Each motor pod of our drone carries a lamp that must be seen from well off to the side. I need the window for it.

Take the bottom edge of the pod wall's inner face as datum. The wall is 5.1 mm thick there and 5.4 mm at the top of its opening. Its opening is 12 mm high, 9.55 mm wide at the bottom and 9.35 mm at the top, and is open at the bottom, so the window can go in from below. Behind the wall a cover plate closes the pod; it fills the lowest 1.5 mm and ends 0.35 mm short of the wall's inner face. The lamp board, 13 × 11 × 0.8 mm with one LED toward the window, goes on the window's back.

The pod vibrates and works outdoors. Six per aircraft, 3,000 a year.

The window must fill an opening, carry a board and spread light. A milky, light-diffusing polycarbonate, UV-stabilised for outdoors and injection moulded, takes the vibration and gives all of this in one piece.

The face is 9.2 × 11.9 mm, so it enters the opening with 0.35 mm of side play at the bottom and 0.15 mm at the top. It is 7 mm deep and stands at least 1.5 mm proud of the wall, where it shows from the side. A 13 × 11.5 mm flange, 1.2 mm thick, rests against the wall's inner face and gives the board a seat of its own width. The flange starts 1.5 mm above the face's lower edge, so the cover plate passes beneath it. Neutral-cure silicone holds the flange to the wall and the board to the flange. Keep the window pushed up against the top of the opening while it sets: that leaves 0.1 mm over the cover plate, which would otherwise touch the flange.

Behind the face the lens is hollow, which leaves room for the LED and a 1.3 mm front wall. Five upright flutes, 0.25 mm deep, mark the face but don't spread the light, as their floors are flat. In clear polycarbonate the window would therefore miss its main need: the pod's wall would hide the LED from about 40° off to the side. The milky grade scatters the light within the front wall, so the part that stands 1.5 mm proud glows to the side. This costs some brightness straight ahead. The sides have 1° of draft.

The part in build123d (millimetres):

```python
"""Pod lens, of milky, light-diffusing, UV-stabilised polycarbonate. The origin is the middle of the face, on the wall's inner face and 5.95 above its bottom edge; +y is up, +z points out of the pod."""

import math
from functools import cache
from build123d import *

FLANGE_T = 1.2
LENS, LENS_DEEP, LENS_FLANGE = (9.2, 11.9), 7, (13, 11.5)
LENS_RIBS, LENS_RIB_PITCH = 5, 1.5
COVER_T = 1.5
LENS_FLANGE_Y = COVER_T + (LENS_FLANGE[1] - LENS[1]) / 2


def drafted(sketch, z0, z1, draft):
    """The sketch, true at z0, drawn out to z1 and narrowing by the draft (widening if that is negative)."""
    face = sketch.face()
    if draft < 0:
        wide = face.outer_wire().offset_2d(abs(z1 - z0) * math.tan(math.radians(-draft)), kind=Kind.INTERSECTION)
        return drafted(Face(wide), z1, z0, -draft)
    face = Face(face.outer_wire()).moved(Pos(0, 0, z0))
    if face.normal_at().Z * (z1 - z0) < 0:
        face = -face
    return Solid.extrude_taper(face, (0, 0, z1 - z0), draft)


def rounded(width, length, radius, at=(0, 0)):
    with BuildSketch() as plan:
        with Locations(at):
            RectangleRounded(width, length, radius)
    return plan.sketch


def lamp_lens(face, deep, flange, corner, flange_y=0):
    """A hollow cap, its flange's front on z = 0."""
    with BuildPart() as lens:
        add(drafted(rounded(*face, corner), 0, deep, 1))
        fillet(lens.faces().sort_by(Axis.Z)[-1].edges(), 0.7)
        add(drafted(rounded(*flange, 0.8, (0, flange_y)), -FLANGE_T, 0, 0))
        add(drafted(rounded(face[0] - 2.6, face[1] - 2.6 - flange_y, 0.6, (0, flange_y / 2)), -FLANGE_T, deep - 1.3, 1), mode=Mode.SUBTRACT)
    return lens.part


@cache
def make_pod_lens():
    with BuildPart() as lens:
        add(lamp_lens(LENS, LENS_DEEP, LENS_FLANGE, 1, LENS_FLANGE_Y))
        with BuildSketch(Plane.XY.offset(LENS_DEEP)):  # shallow flutes with flat floors
            with GridLocations(LENS_RIB_PITCH, 0, LENS_RIBS, 1):
                SlotOverall(LENS[1] - 2.5, LENS_RIB_PITCH / 2, rotation=90)
        extrude(amount=-0.25, mode=Mode.SUBTRACT)
    return lens.part


result = make_pod_lens()
```
